Design the hand screw for a sample vice; we make one a year.

It runs in an M6 thread through a 10 mm wall and moves a jaw that is 8 mm thick. The space between wall and fixed face is 24 mm, and samples are 1 to 15 mm thick. The jaw has a blind pocket, 4.7 mm in diameter and 6 mm deep. Two 2 mm pins cross it, their middles 2.6 mm either side of the axis and 3.25 mm above the pocket's floor. They must pull the jaw back when the screw is undone.

People turn it by fingers alone. It has to hold a 0.5 kg sample that is stopped at up to 37 m/s². A detector passes outside: with the vice fully open, nothing may stand more than 26 mm beyond the wall.

Stopping the sample takes 0.5 × 37 = 19 N. Fingers give about 0.3 N m on a 16 mm knob, which on M6 makes roughly 250 N. With friction of 0.15 on both faces that holds 75 N.

The tip is 4.5 mm in diameter, with a 3 mm neck from 2 to 4.5 mm. The jaw's pins lie in this groove, so the screw pushes with its tip and pulls with the disc in front of the neck.

Thread runs from 6.5 to 30 mm. With a 1 mm sample, 9 mm of it is still in the wall, and the knob stays 1.5 mm clear. The knob is only 6 mm thick, so the fully open vice stands out less than 23 mm.

It is turned from free-cutting steel bar. The grooved tip is cut first, while the bar behind it is still stiff; then the knob is knurled, the thread cut and the piece parted off.

CAD program (CadQuery, mm):

```python
"""Vice screw."""

import cadquery as cq

VICE_THREAD, VICE_PILOT, VICE_NECK, VICE_GROOVE, VICE_THREAD_Z, VICE_KNOB_Z, VICE_KNOB_D = 6, 4.5, 3, (2, 4.5), (6.5, 30), (32.5, 38.5), 16

(start, end), lead = VICE_THREAD_Z, (VICE_THREAD - VICE_PILOT) / 2

# A half section (radius, z), revolved about z.
screw = (
    cq.Workplane("XZ")
    .polyline([
        (0, 0),
        (VICE_PILOT / 2, 0),
        (VICE_PILOT / 2, VICE_GROOVE[0]),
        (VICE_NECK / 2, VICE_GROOVE[0]),
        (VICE_NECK / 2, VICE_GROOVE[1]),
        (VICE_PILOT / 2, VICE_GROOVE[1]),
        (VICE_PILOT / 2, start),
        (VICE_THREAD / 2, start + lead),
        (VICE_THREAD / 2, end),
        (VICE_PILOT / 2, end),
        (VICE_PILOT / 2, VICE_KNOB_Z[0]),
        (VICE_KNOB_D / 2, VICE_KNOB_Z[0]),
        (VICE_KNOB_D / 2, VICE_KNOB_Z[1]),
        (0, VICE_KNOB_Z[1]),
    ])
    .close()
    .revolve(360, (0, 0, 0), (0, 1, 0))
)

result = screw
```
